- Job: carries a round steel stop tube on the rear of an air cylinder's bracket. Tube and flange are handled as one permanent unit.
- Datum: the cylinder's axis.
- Bracket: flat face 47 mm square, with a 30 mm bore on the axis.
- Stop tube: a 29.9 mm spigot passes through this part into the bracket's bore. A shoulder of 37 mm diameter rests on the rear face.
- On a 34 mm square about the axis: two M6 screws with 10 mm heads on one diagonal, and two moving 5 mm guide rods on the other. The rods must not touch.
- Load: up to 603 N, pressing the tube's shoulder toward the bracket.
- Indoors, in a factory.
- 400 a year.

The load only squeezes this part between shoulder and bracket, so a flat plate will do. I cut it by laser from 3 mm S235, which welds readily to the steel tube, and blacken the two together. The screw heads come within 0.5 mm of the shoulder, so the weld must not run all round it: four 2 mm fillets, each 10 mm long and midway between two outer holes, keep clear of heads and rods.

The outline is 47 mm square, to match the bracket, with 2 mm corners. The centre hole is 30.2 mm, 0.3 mm over the spigot. That leaves the shoulder a seat from 30.2 to 37 mm, 359 mm², so 603 N presses with 1.7 MPa.

All four outer holes are 6.6 mm. They clear the M6 screws, and leave 0.8 mm round each guide rod. Because they are alike, the flange has no wrong way round before welding. From hole to edge there is 3.2 mm of metal.

The model, in build123d:

```python
"""Stop flange."""

from build123d import *

PITCH_SQUARE = 34  # M6 on a 34 mm square, as on 32 mm compact cylinders
GUIDES = [(s * PITCH_SQUARE / 2, s * PITCH_SQUARE / 2) for s in (1, -1)]
BOLTS = [(-x, y) for x, y in GUIDES]
BRACKET_W = 47
M6_CLEAR = 6.6
FLANGE_T, FLANGE_R, FLANGE_HOLE = 3, 2, 30.2
CUT = Mode.SUBTRACT

with BuildPart() as flange:
    with BuildSketch():
        RectangleRounded(BRACKET_W, BRACKET_W, FLANGE_R)
        Circle(FLANGE_HOLE / 2, mode=CUT)
        with Locations(*GUIDES, *BOLTS):
            Circle(M6_CLEAR / 2, mode=CUT)
    extrude(amount=FLANGE_T)

result = flange.part
```
